A camera of about 0.7 kg rides on a robot's wrist and must come off by hand, without tools. It stands on a MIL-STD-1913 rail, 70 mm long and 14 high, with a slot centred 5 mm behind its middle, and looks down by 12 degrees. Measured from the middle of the rail's top, the front edge of the camera's flat sole lies 55 mm ahead and 24 above, and the sole has two M4 threads on its centre line, 28 and 66 mm behind that edge. The part between rail and camera is what we need, 50 times a year; it sees rain, knocks and every movement of the arm, and must not creep along the rail.

The part needs a rail groove, a sole tilted by 12 degrees and two screw wells square to that sole. Printed in PA12 powder, all of this comes in one piece and without a mould, and only the groove needs milling afterwards.

The body is 36 mm wide. Its groove follows the rail with 0.05 mm of play on each side. A 2 mm slit runs up from the groove's floor and parts the jaws, and the nylon above it is the spring. An M5 thumb screw crosses the jaws and draws them shut. It lies in one of the rail's 5.23 mm slots, so the shoe can't slide even if the grip slackens.

The groove can't be left as printed. Powder printing may make it 0.3 mm narrower or wider than drawn, against 0.1 mm of play in all: a narrow one won't slide on, and jaws 17 mm thick are too stiff for fingers to close a wide one. So the groove is printed with 0.5 mm of stock on every face, and milled to the drawn size. One that prints 0.3 mm too wide still leaves 0.35 mm to mill on each side. The model gives both states: `printed` goes to the printer, and `result` is the milled shoe.

The screw runs into a brass insert in the far jaw, because a printed thread would wear with repeated use. The camera's M4 screws go in from below, before the shoe is on the rail, and clamp 7 mm of nylon.

The model, in CadQuery:

```python
"""Camera shoe. The middle of the rail's top lies at x = -64, z = 72, and ahead is -x. It slides onto the MIL-STD-1913 rail; a cross screw lies in one of the slots and draws the slit jaws shut. They are drawn open, with their play."""

import math

import cadquery as cq

CLEAR = {2: 2.4, 3: 3.4, 4: 4.5, 5: 5.5, 6: 6.6, 8: 9}
HEAD = {2: 3.8, 3: 5.5, 4: 7, 5: 8.5, 6: 10, 8: 13}
SLIP = 0.05
PICATINNY_H = 14
PICATINNY = [(10.6, 0), (10.6, 3), (7.85, 5), (7.85, 8.2), (10.6, 10.95), (10.6, 11.5), (8.1, PICATINNY_H)]  # half the section of MIL-STD-1913
WRIST_RAIL = (-64, 58)
ARM_EYE = (-128, 138)
ARM_EYE_DIP = 12
ARM_EYE_SIZE = (106, 64, 86)
ARM_EYE_FEET = [(28, 0), (66, 0)]
SHOE_BOLT = (WRIST_RAIL[0] + 5, WRIST_RAIL[1] + PICATINNY_H - 0.3)

dip = math.radians(ARM_EYE_DIP)
EYE_ON_WRIST = cq.Plane(
    origin=(ARM_EYE[0], 0, ARM_EYE[1]),
    xDir=(math.cos(dip), 0, math.sin(dip)),
    normal=(-math.sin(dip), 0, math.cos(dip)),
)


def both_sides(half):
    return [*half, *((-u, v) for u, v in reversed(half))]


x, z = WRIST_RAIL
sole = -ARM_EYE_SIZE[2] / 2
a, b = (EYE_ON_WRIST.toWorldCoords((u, 0, sole)) for u in (6, 80))

body = (
    cq.Workplane("XZ")
    .polyline([(x - 30, z + 5.5), (x + 30, z + 5.5), (x + 30, z + 32), (b.x + 3, b.z - 18), (b.x, b.z), (a.x, a.z), (a.x + 1, a.z - 5), (x - 32, a.z - 8)])
    .close()
    .extrude(18, both=True)
)

# The feet's screws come from below, square to the sole
below = cq.Plane(
    origin=EYE_ON_WRIST.toWorldCoords((0, 0, sole - 60)),
    xDir=EYE_ON_WRIST.xDir,
    normal=EYE_ON_WRIST.zDir * -1,
)
body = (
    body.copyWorkplane(cq.Workplane(below))
    .pushPoints(ARM_EYE_FEET)
    .cboreHole(CLEAR[4], HEAD[4] + 1, 53, 60)
)

slit = cq.Workplane("XY").box(120, 2, 27, centered=(True, True, False)).translate((x, 0, z))
body = body.cut(slit)

bolt = cq.Workplane("XZ").pushPoints([SHOE_BOLT]).circle(CLEAR[5] / 2).extrude(18, both=True)
pocket = cq.Workplane("XZ", origin=(0, 18, 0)).pushPoints([SHOE_BOLT]).circle(6.4 / 2).extrude(5.8)
body = body.cut(bolt).cut(pocket)  # the screw pulls the insert against this floor

groove = (
    cq.Workplane("YZ", origin=(x, 0, z))
    .polyline(both_sides([(u + SLIP, v) for u, v in PICATINNY]))
    .close()
    .extrude(60, both=True)
)
result = body.cut(groove)  # milled
```
